On a hospital camera cart, a column comes up through a plastic base cover and leaves an ugly gap that collects dirt. Design the piece that closes it; we need 50 a year.
- Datum: the cover's flat top, on the column's axis; y runs to the rear.
- The cover is flat within 170 mm of (0, -40), then falls by 0.17 mm per mm; a radius of 200 mm rounds the edge between the two. Its hole is 110 x 90 mm.
- Column: 92 x 72 mm with 12 mm corners. It is lowered through after this piece is in place.
- A trim ring, 102 x 82 mm outside and 0.2 mm a side clear of the column, will be bonded on the top edge round the column.
- Room: 280 x 340 mm on the cover. A light strip on the column starts at 247 mm.
- Cleaning fluid must run off outward. No screws.

Three jobs meet here: close the hole, shed liquid and guide the column in. The result is a low tent, about 247 x 297 mm at the foot and 72 mm high above the cover's flat, with a short upright neck. Its rear corners reach 6 mm lower, down the cone.

From the neck the roof falls 25 mm over 60 mm at the sides, about 23°, so fluid does not stand on it. A bevelled shoulder and a short upright rim end it. The underside is cut to the cover's own surface, flat and cone, so the rim can be glued without a gap.

The neck is 101 x 81 mm outside. Inside it leaves 0.8 mm a side round the column, as print scatter, filler and paint can use up 0.3 mm. Its top edge carries the trim ring, which overhangs it by 0.5 mm. The wall is about 4 mm.

The piece alone does not seal the column: fluid that runs down it would enter the 0.2 mm slit inside the trim ring and drip through the cover's hole. So once the column stands, a 3 mm bead of silicone closes that slit all round, on top of the ring. It is pressed into the two 0.8 mm grooves down the column's front, which would else lead fluid past it. Whenever the column is lifted out, the bead is cut and renewed.

Nothing on the piece places it on the cover, whose hole is 9 mm a side wider than the column, while the neck allows only 0.8 mm and the trim ring 0.2 mm. So a short length of the column is first fastened in the column's place, with the column's own screws from below. The neck is centred on it by eye, and both piece and ring are bonded round it. It stays until the glue has set.

A shape with a neck and a fitted rim would need a form and trimming jigs. Printing in PA12 needs no tool at 50 a year; the piece is filled and painted so that it wipes clean.

The model, in CadQuery:

```python
"""Hub cap. z = 0 is the floor, 228 mm below the cover's flat top; the column's axis is x = y = 0."""

import math
import cadquery as cq

NAV_CROWN = (-40, 170, 214, 0.17)
NAV_COVER_H = 14
HUB_CAP_TOP = 300


def crown(y, flat, top, fall, lift=0):
    slope = math.atan(fall)
    tangent = 200 * math.tan(slope / 2)
    return (
        cq.Workplane(cq.Plane(origin=(0, y, 0), xDir=(0, -1, 0), normal=(-1, 0, 0)))
        .moveTo(0, 50)
        .lineTo(0, top + lift)
        .lineTo(flat - tangent, top + lift)
        .tangentArcPoint(
            (flat + tangent * math.cos(slope), top + lift - tangent * math.sin(slope)),
            relative=False,
        )
        .lineTo(620, top + lift - (620 - flat) * fall)
        .lineTo(620, 50)
        .close()
        .revolve(360, (0, 0), (0, 1))
    )


def tent(wall):
    # The neck clears the column by 0.8 a side; silicone on the trim ring seals it.
    rows = (
        (205, 250, 300, 50),
        (237, 246, 296, 50),
        (243, 228, 276, 46),
        (268, 108, 90, 18),
        (274, 101, 81, 16.5),
        (HUB_CAP_TOP + wall, 101, 81, 16.5),
    )
    inset = wall * 1.23
    sections = [
        cq.Sketch()
        .rect(w - 2 * inset, d - 2 * inset)
        .vertices()
        .fillet(r - inset)
        .moved(cq.Location((0, 0, z - wall)))
        for z, w, d, r in rows
    ]
    return cq.Workplane("XY").placeSketch(*sections).loft(ruled=True)


result = tent(0).cut(tent(3)).cut(crown(*NAV_CROWN, lift=NAV_COVER_H))
```
